Under a chilled block, dew drips down, and a little water and glycol escapes whenever a hose is uncoupled. This part lies on the deck and keeps at least 100 ml of it from the electrics below. The datum is midway between the block's two hexagonal standoffs, 8 mm across flats, which are screwed into the deck 32 mm to the front and rear. The block is 74 mm wide and 142 mm deep, with its underside 45 mm up. On it is screwed an aluminium nest, which gets cold too and whose corners reach 50 mm to the left and right. Two couplings reach 77 mm to the left, 15 mm either side of the middle. To the right, the next standoff is 87 mm away. The yearly need is 40.

The standoffs must pass through the floor of the tray, and that is where it would leak. Each therefore gets a boss 16 mm across, as high as the rim, with a 10 mm hole that clears the hexagon's 9.2 mm corners. Water in the tray would have to overflow before it reached the deck. Dew that runs down a standoff, though, would pass through the 10 mm hole to the deck. Each standoff therefore gets a rubber washer, 7 mm in bore and 24 mm across, pushed on tightly 5 mm above its boss once the tray is in place. It reaches 4 mm beyond the boss all round, and sheds that water into the tray.

I mill it from 6061 plate and anodise it. Floor, walls and bosses come out in one piece, with no weld to leak, and 40 a year do not justify a mould.

The outline is 154 × 156 mm and reaches 94 mm to the left, so the couplings end 14 mm inside the wall. With 3 mm walls, a 2 mm floor and 10 mm of height, it holds about 21,750 mm² × 8 mm = 174 ml. To the right it reaches 60 mm. A side at 50 mm would be flush with the nest's corners, and their dew could fall on the rim or the deck. At 60 mm the wall's inside lies 7 mm beyond the nest, and 27 mm remain to the next standoff. Inside corners of 7 mm suit a stout cutter. One drawback is that the block and the washers must come off before the tray can be lifted out over the standoffs.

The model, in CadQuery:

```python
"""Cold block tray."""

import cadquery as cq

COLD_LEGS = (-32, 32)
COLD_TRAY = ((-94, 60), (-78, 78), (0, 10))
COLD_TRAY_WALL = 3
COLD_TRAY_BOSS = (10, 16)


def mid(span):
    return (span[0] + span[1]) / 2


def size(span):
    return span[1] - span[0]


def make_cold_block_tray():
    xs, ys, zs = COLD_TRAY
    legs = [(0, y) for y in COLD_LEGS]
    pocket = (
        cq.Workplane("XY", origin=(mid(xs), mid(ys), 2))
        .rect(size(xs) - 2 * COLD_TRAY_WALL, size(ys) - 2 * COLD_TRAY_WALL)
        .extrude(zs[1] - 2)
        .edges("|Z")
        .fillet(7)
    )
    # a rubber washer on each standoff sheds its dew past the boss
    bosses = cq.Workplane("XY").pushPoints(legs).circle(COLD_TRAY_BOSS[1] / 2).extrude(zs[1])
    bores = cq.Workplane("XY").pushPoints(legs).circle(COLD_TRAY_BOSS[0] / 2).extrude(zs[1])
    return (
        cq.Workplane("XY", origin=(mid(xs), mid(ys), zs[0]))
        .rect(size(xs), size(ys))
        .extrude(size(zs))
        .edges("|Z")
        .fillet(10)
        .cut(pocket)
        .union(bosses)
        .cut(bores)
    )


result = make_cold_block_tray()
```
